When a gripper opens, the tip of its driving wedge comes out through a 13 mm wide slot in the housing's underside, and this cover shuts that opening against dust and knocks. From the centre of the underside, the tip reaches 4.5 mm out and takes up 23.4 mm along the slot and 12.4 mm across it, though its two ends are only 8 mm wide; M2.5 threads at ±8 along and ±9.4 across run through 6 mm of housing into the guide of the moving jaws. The fingers' mounting pads close to 13.5 mm either side of centre, and the flat underside is 32 mm wide. On the bench the whole gripper rests on the cover. Make 800 a year.

A cover that the gripper is set down on should not dent into the moving wedge, so it is a steel block rather than thin sheet. Free-cutting steel, milled from both sides and blackened, needs no press tool.

The pocket is 24 x 13 and 4.8 deep. It clears the wedge by 0.3 mm at the ends, sides and tip, and leaves a 1.2 mm floor in a block 6 high. The length of 26.5 keeps 0.25 mm from each closed finger pad, with end walls of 1.25 mm.

Across the slot there is more room: 26 mm gives solid sides for the four screws. Their countersunk heads lie 0.1 mm below the face, so the gripper rests on the block and not on the screws. The 16 x 18.8 screw pattern stops the cover going on crosswise, which would put the pocket across the slot.

CAD program (CadQuery, mm):

```python
"""Wedge cover. Origin: the middle of the outer face."""

import cadquery as cq

EDGE_BREAK = 0.3
STEM_WIDTH = 13
COVER_LENGTH, COVER_WIDTH, COVER_HEIGHT, COVER_CORNER = 26.5, 26, 6, 1.5
COVER_POCKET_LENGTH, COVER_POCKET_DEPTH, COVER_POCKET_CORNER = 24, 4.8, 2.2
COVER_SCREW_X, COVER_SCREW_Y = 8, 9.4  # unequal, so that the cover cannot go on crosswise
COVER_HOLE_D, COVER_HEAD_D = 2.9, 5.6
COVER_HEAD_SUNK = 0.1


def four(x, y):
    return [(-x, -y), (x, -y), (x, y), (-x, y)]


cover = (
    cq.Workplane("XY")
    .rect(COVER_LENGTH, COVER_WIDTH)
    .extrude(COVER_HEIGHT)
    .edges("|Z")
    .fillet(COVER_CORNER)
    .faces("<Z")
    .edges()
    .chamfer(EDGE_BREAK)
)

pocket = (
    cq.Workplane("XY", origin=(0, 0, COVER_HEIGHT - COVER_POCKET_DEPTH))
    .rect(COVER_POCKET_LENGTH, STEM_WIDTH)
    .extrude(COVER_POCKET_DEPTH)
    .edges("|Z")
    .fillet(COVER_POCKET_CORNER)
)
cover = cover.cut(pocket)

result = (
    cover.faces("<Z")
    .workplane(origin=(0, 0, 0))
    .pushPoints(four(COVER_SCREW_X, COVER_SCREW_Y))
    .cskHole(COVER_HOLE_D, COVER_HEAD_D + 2 * COVER_HEAD_SUNK, 90)
)
```
